For every print, this wheel turns once and lifts a sliding claw by 14 mm to push a film sheet out of its pack. All heights start at the chassis wall: a 4.2 mm stud stands 4.4 mm high and takes a flanged 2 mm screw, head 5.6 x 1.2 mm; the driving pinion, 12 teeth, module 0.5, 20°, shift +0.2, lies between 3.1 and 5.8 mm on an axis 16.5 mm away and turns 4.5 times per print; other gears, up to 3.1 mm high, reach under the wheel to 6.1 mm from its axis; the claw's plate lies between 6.0 and 6.8 mm, with a cross slot 3.25 mm wide, and the outer cover's inside is at 8.5 mm. A jam puts 47 N on the teeth and, at mid-stroke, 90 N on the claw. The camera sells 300,000 a year.

A 14 mm lift means a crank pin 7 mm off centre, and 4.5 pinion turns mean 54 teeth. I mould disc, hub and pin together in PA6-GF30, which runs on the stud without a separate bush.

The pin is 3 mm thick and 2 mm long and passes right through the claw's plate. At 90 N, acting 0.6 mm above the disc, it sees 90 × 0.6/2.65 = 20 MPa; a jam nearer the ends of the stroke loads it more.

The disc is 2.4 mm thick. A 6 mm recess sinks the screw's head below the face, so the claw can slide over it, and leaves a 0.9 mm web, 0.1 mm below the head. An 8 mm hub reaches back to 0.1 mm from the wall and steadies the wheel.

The teeth are the weak spot: 47/(2.4 × 0.5 × 0.4) = 98 MPa in a jam, close to the strength of moist nylon, so jams must be tested.

The part in FreeCAD (millimetres):

```python
"""Claw wheel. z = 0 is the disc's back, 3.4 mm above the chassis wall; +z points away from the wall."""

from math import acos, cos, pi, radians, sin, tan

import FreeCAD as App
import Part
from FreeCAD import Vector

WALL = 1.5
PLAY = 0.1
FLANGE = 5.6
PACK = (115, 20, 92)
CHAMBER_X = PACK[0] / 2 + 0.3
SIDE_X = CHAMBER_X + WALL
MODULE, PRESSURE, SHIFT, BACKLASH = 0.5, radians(20), 0.2, 0.05
WHEEL_TEETH = 54
WHEEL_X = 62.7
WHEEL_T = 2.4
THROW = 7
CLAW_PIN = 3
CLAW_PIN_L = 2
WHEEL_STUD = 4.2
Z = Vector(0, 0, 1)


def peg(at, way, d, length):
    """A boss or round pocket with 1 degree of draft."""
    return Part.makeCone(d / 2, d / 2 - length * tan(radians(1)), length, Vector(*at), way)


def teeth(width, count, shift, module=MODULE, pressure=PRESSURE, height=(1, 1.25)):
    """A row of involute teeth; the first points along +x. `height`: addendum and dedendum, in modules."""
    pitch = module * count / 2
    base, root, tip = pitch * cos(pressure), pitch - module * (height[1] - shift), pitch + module * (height[0] + shift)
    roll = lambda r: tan(acos(min(base / r, 1))) - acos(min(base / r, 1))
    half = lambda r: (pi / 2 + 2 * shift * tan(pressure) - BACKLASH / module) / count + roll(pitch) - roll(r)
    flank = lambda r, s: Vector(r * cos(half(r)), s * r * sin(half(r)), 0)
    low = max(base, root + 0.02)
    middle = 0.6 * low + 0.4 * tip
    outline = Part.Wire([
        Part.Arc(flank(low, -1), flank(middle, -1), flank(tip, -1)).toShape(),
        Part.LineSegment(flank(tip, -1), flank(tip, 1)).toShape(),
        Part.Arc(flank(tip, 1), flank(middle, 1), flank(low, 1)).toShape(),
        Part.LineSegment(flank(low, 1), flank(root - 0.2, 1)).toShape(),
        Part.LineSegment(flank(root - 0.2, 1), flank(root - 0.2, -1)).toShape(),
        Part.LineSegment(flank(root - 0.2, -1), flank(low, -1)).toShape(),
    ])
    tooth = Part.Face(outline).extrude(Z * width)
    row = [tooth.rotated(Vector(0, 0, 0), Z, 360 * i / count) for i in range(count)]
    return Part.makeCylinder(root, width).multiFuse(row)


wheel = (
    teeth(WHEEL_T, WHEEL_TEETH, -SHIFT)
    .fuse(peg((0, 0, 0), -Z, 8, WHEEL_X - SIDE_X - PLAY))
    .fuse(Part.makeCylinder(CLAW_PIN / 2, CLAW_PIN_L, Vector(THROW, 0, WHEEL_T)))
    .cut(Part.makeCylinder((FLANGE + 0.4) / 2, WHEEL_T - 0.9, Vector(0, 0, 0.9)))
    .cut(peg((0, 0, SIDE_X + PLAY - WHEEL_X), Z, WHEEL_STUD + 0.25, 5))
    .removeSplitter()
)

result = wheel
Part.show(result)
```
